Four identical pins carry a motor's supply and earth through the plastic floor of its socket.

- Plug: takes a round 1 mm pin that stands 4 mm above the floor.
- Floor: 2.5 mm thick, moulded round the pins at 3 mm pitch. At least 1 mm of plastic must stay between neighbours.
- The earth pin is the same piece set 0.8 mm higher, and must be held as well as the others.
- Below the floor, a 0.75 mm² lead is soldered on; the tail there is 2.6 mm long, or 1.8 mm on earth.
- Current 4.1 A lasting and 12.3 A peak; 20 N along the pin when plugging.
- 200,000 a year.

A pin with one thicker place is a cold-heading job: brass C260 wire of 1 mm, upset in the middle, then gilt for a steady contact. Turning would cut about two thirds of a 1.8 mm bar to chips.

The collar is 1.8 mm across and 0.6 mm thick. It uses 1.9 mm of wire, less than the 2.3 diameters that one blow can upset without buckling. It leaves 1.2 mm of plastic between neighbours, and 20 N presses on its shoulder with 11 MPa.

The pin reaches 5.65 mm above the collar's middle and 3.45 mm below. The collar then lies 0.55 mm inside the floor's underside on the ordinary pins and 0.55 mm inside its top on earth, so both are equally well held. The tip narrows to 0.6 mm to find the plug. At 4.1 A the wire carries 5.2 A/mm².

The part in OpenSCAD (millimetres):

```openscad
// Power contact. z = 0 in the middle of the collar, with the plug's end up.

$fn = 96;

BASE_T = 4.5;
MOAT = 1;
POWER_PIN_D = 1;
POWER_PIN_H = 4;
EARTH_AHEAD = 0.8;
POWER_FLOOR = 2.5;
POWER_COLLAR = [1.8, 0.6];
POWER_TAIL = 2.6;

POWER_MOUTH_Z = BASE_T - MOAT;
WELL_TOP = POWER_MOUTH_Z - POWER_FLOOR;
POWER_COLLAR_Z = POWER_MOUTH_Z - (POWER_FLOOR + EARTH_AHEAD) / 2;

// A pin, a collar and a solder tail.
function contact_profile(d, collar, tip, tail) =
    let (r = d / 2, outer = collar[0] / 2, half = collar[1] / 2)
    [
        [0, tip], [0.6 * r, tip], [r, tip - r], [r, half],
        [outer, half], [outer, -half], [r, -half], [r, tail], [0, tail]
    ];

POWER_PROFILE = contact_profile(
    POWER_PIN_D,
    POWER_COLLAR,
    POWER_MOUTH_Z + POWER_PIN_H - POWER_COLLAR_Z,
    WELL_TOP - POWER_TAIL - POWER_COLLAR_Z
);

module power_contact() {
    rotate_extrude()
        polygon(POWER_PROFILE);
}

power_contact();
```
